Two tube electrodes, one behind the other, focus an ion beam inside a vacuum chamber. Each sits in an insulating holder, and one part should serve both places.

- Seat: a 20.00 mm bore in glass-filled plastic, 10 mm deep at one place and 15 mm at the other, ending at a shoulder with an 18 mm opening.
- Measured from that shoulder, earthed parts stand at 14.0 mm in one place and 13.5 mm in the other. Keep at least 0.75 mm clear of them.
- A sprung contact pin, 2 mm across, presses on the outside 2.5 mm from the shoulder in one place and 10.5 mm in the other.
- The ions need a clear passage of 6 mm or more, concentric with the seat.
- Potential: up to 20 V. Pressure: below 0.001 mbar, without outgassing.
- No screws or glue.
- 60 a year.

The beam asks for a clean, conducting tube that is concentric with its seat. Stainless 304 hardly outgasses and does not grow an insulating oxide that charges up. Turning cuts seat and bore in one chucking, which keeps them in line; the part is then passivated.

Length decides whether one part fits both places. The farther pin touches up to 11.5 mm from the shoulder, and the nearer earthed part allows 12.75 mm. At 12.5 mm, with 0.5 mm chamfers, both pins land on the full diameter and 1.0 mm stays free at the tighter end.

The outside is 20.05 mm, a 0.05 mm press fit in the plastic, so nothing else holds it. The chamfers lead it in from either end.

The bore is 8 mm. The tube is about one and a half times as long as that, so its own potential governs the field in its middle.

The part in FreeCAD (millimetres):

```python
"""Lens electrode, the same for both places. The end at z = 0 rests on the seat's shoulder."""

import FreeCAD as App
import Part
from FreeCAD import Vector

TUBE_LENS_D = 20
TUBE_LENS_BORE = 8
TUBE_LENS_L = 12.5
TIGHT = 0.05  # of the press fits in PPS, on the diameter


def turn(corners):
    """Revolves a half section (radius, z) about z."""
    points = [Vector(r, 0, z) for r, z in corners]
    face = Part.Face(Part.makePolygon(points + points[:1]))
    return face.revolve(Vector(0, 0, 0), Vector(0, 0, 1), 360)


def barrel(d, start, end):
    """The half section of a cylinder with both edges chamfered."""
    return [(d / 2 - 0.5, start), (d / 2, start + 0.5), (d / 2, end - 0.5), (d / 2 - 0.5, end)]


TUBE_LENS_OUT = barrel(TUBE_LENS_D + TIGHT, 0, TUBE_LENS_L)

result = turn(TUBE_LENS_OUT + [(TUBE_LENS_BORE / 2, TUBE_LENS_L), (TUBE_LENS_BORE / 2, 0)])
Part.show(result)
```
